One input gear turns all four drills of a drill head, at up to 3,000 rpm and 3.8 N m, and any one of its four mates may have to take the whole torque. It sits on a 12.01 mm shaft with a 4 x 4 x 8 mm key standing 1.5 mm proud, between two shims 9 mm apart; measured up from the lower shim, the mates are module 1, 20° wheels of 44 teeth occupying 3 to 9 mm, at 44 mm centres, and must turn at the same speed with 0.10 mm of backlash. Up to 2.5 mm the gear stands inside a 22 mm bearing bore. Grease lubricated, 400 a year.

Equal speed at 44 mm centres means 44 teeth of module 1. A stalled drill puts 3.8 / 0.022 = 173 N on one tooth, and with 6 mm of face that is 173 / (6 x 0.4), about 72 MPa in bending.

Four mates wear the same teeth, so I use 16MnCr5, hobbed and case-hardened, with the bore ground afterwards. Each tooth is thinned by 0.05 mm, half the backlash. The tips are short, at 45.5 mm diameter, and still give a contact ratio of 1.3.

A hub fills the 3 mm below the teeth, so the shims hold the gear without a spacer. At 20 mm diameter it clears the bearing bore by 1 mm all round and leaves nearly 2 mm of metal over the keyway's corners.

The model, in FreeCAD:

```python
"""Central gear, drawn upside down: z = 0 is the toothed face at the upper shim, and the hub's end at z = 9 rests on the lower shim."""

from math import acos, cos, degrees, radians, sin, tan
import FreeCAD as App
import Part
from FreeCAD import Vector

pivot_r = 44
module = 1
pressure_angle = 20
thinning = 0.05
wheel_face = 6
wheel_teeth = pivot_r // module
wheel_d = module * (wheel_teeth + 1.5)
wheel_z = 13.5
hub_round = 0.8
thin_shim_t = 0.5
wheel_top = wheel_z + wheel_face
top_bearing, foot_bearing = (12, 21, 5), (10, 22, 6)
tight = 0.01
slip = 0.01
edge = 0.5
foot_z = 4
gear_bore, hub_d, hub_z = top_bearing[0] + tight + slip, 20, foot_z + foot_bearing[2] + thin_shim_t
input_key = (4, 8)
input_keyway = 7.8


def polar(r, angle):
    return Vector(r * cos(radians(angle)), r * sin(radians(angle)), 0)


def gear_outline(teeth, tip_d):
    """Involute teeth with round roots, one tooth on +x."""
    pitch_r = module * teeth / 2
    base_r = pitch_r * cos(radians(pressure_angle))
    radii = [max(base_r, pitch_r - 0.8 * module), pitch_r, tip_d / 2]
    involute = [degrees(tan(acos(base_r / r)) - acos(base_r / r)) for r in radii]
    flank = [(r, 90 / teeth - degrees(thinning / 2 / pitch_r) + involute[1] - i) for r, i in zip(radii, involute)]
    (foot_r, foot), (mid_r, mid), (tip_r, tip) = flank
    step = 360 / teeth
    outline = []
    for a in [k * step for k in range(teeth)]:
        outline += [
            Part.Arc(polar(foot_r, a - foot), polar(mid_r, a - mid), polar(tip_r, a - tip)).toShape(),
            Part.Arc(polar(tip_r, a - tip), polar(tip_r, a), polar(tip_r, a + tip)).toShape(),
            Part.Arc(polar(tip_r, a + tip), polar(mid_r, a + mid), polar(foot_r, a + foot)).toShape(),
            Part.Arc(
                polar(foot_r, a + foot),
                polar(pitch_r - 1.25 * module, a + step / 2),
                polar(foot_r, a + step - foot),
            ).toShape(),
        ]
    return Part.Wire(outline)


bore = gear_bore
hub = hub_d
length = wheel_top - hub_z
key_w = input_key[0]
keyway = input_keyway

boss = Part.makeCylinder(hub / 2, length)
boss = boss.makeChamfer(edge, [e for e in boss.Edges if e.BoundBox.ZMin > length - edge])

wheel = Part.Face(gear_outline(wheel_teeth, wheel_d)).extrude(Vector(0, 0, wheel_face))
wheel = wheel.fuse(boss).removeSplitter()
hub_foot = min(wheel.Edges, key=lambda e: e.CenterOfMass.distanceToPoint(Vector(0, 0, wheel_face)))
wheel = wheel.makeFillet(hub_round, [hub_foot])

keyed_bore = Part.makeCylinder(bore / 2, length).fuse(
    Part.makeBox(keyway, key_w, length, Vector(0, -key_w / 2, 0))
)

result = wheel.cut(keyed_bore)
Part.show(result)
```
